We need 5.4 million terminals a year for a transformer's coil former. Each joins one winding lead to a circuit board.

Take the floor of its hole in the former as zero. The hole is blind and round, 0.9 mm across and 4.5 mm deep, in glass-filled PBT with about 1 mm of wall at the sides. Its mouth opens to 1.25 mm at 60 degrees. The lead is wrapped between 4.5 and 8 mm and dip-soldered for 3 s at 350 °C. The board's near face lies at 9 mm; the board is 1.6 mm thick with 1.6 mm holes, and the terminal must pass it by at least 2.5 mm.

It carries 3 A at up to 130 °C and must stay in place under a 20 N pull after soldering. Machines feed it, so it should not matter which end goes in first.

A round pin would need a close fit to hold in a round hole, and would trap air below it. A 0.8 mm square one with R0.1 corners measures 1.05 mm across them. The corners bite 0.15 mm in total, and air leaves along the flats. About 4.4 mm² of contact, at an assumed 100 MPa and friction of 0.2, holds 88 N cold. If heat leaves three tenths, 26 N remains, so the 20 N pull must be tested after a dip.

The length is 13.5 mm, which puts the tip 2.9 mm past the board. Both ends are coned to 0.85 mm over 0.25 mm, so either enters the hole.

Phosphor bronze does not rust at the bare cut ends. Round wire of 0.9 mm, bought tinned, has almost the same section as the pin. A header can cut, square and point it in one blow, with no scrap and no plating afterwards.

The model, in OpenSCAD:

```openscad
// Pin. Its corners press four tracks into the round hole. Its points lead it into the base and into the board.

$fn = 96;

PIN = 0.8;
PIN_R = 0.1;
PIN_FREE = 9;
POINT_D = 0.85;
POINT_L = 0.25;
PIN_BURIED = 4.5;

length = PIN_BURIED + PIN_FREE;
corner = (PIN / 2 - PIN_R) * sqrt(2) + PIN_R;

// The points' cones as (r, z). They reach the pin's corners at POINT_L and run on outside the pin until they meet.
module pin_profile() {
    slope = (corner - POINT_D / 2) / POINT_L;
    polygon([
        [0, 0],
        [POINT_D / 2, 0],
        [POINT_D / 2 + slope * length / 2, length / 2],
        [POINT_D / 2, length],
        [0, length]
    ]);
}

module pin() {
    intersection() {
        rotate_extrude()
            pin_profile();
        linear_extrude(length)
            offset(r = PIN_R)
                square(PIN - 2 * PIN_R, center = true);
    }
}

pin();
```
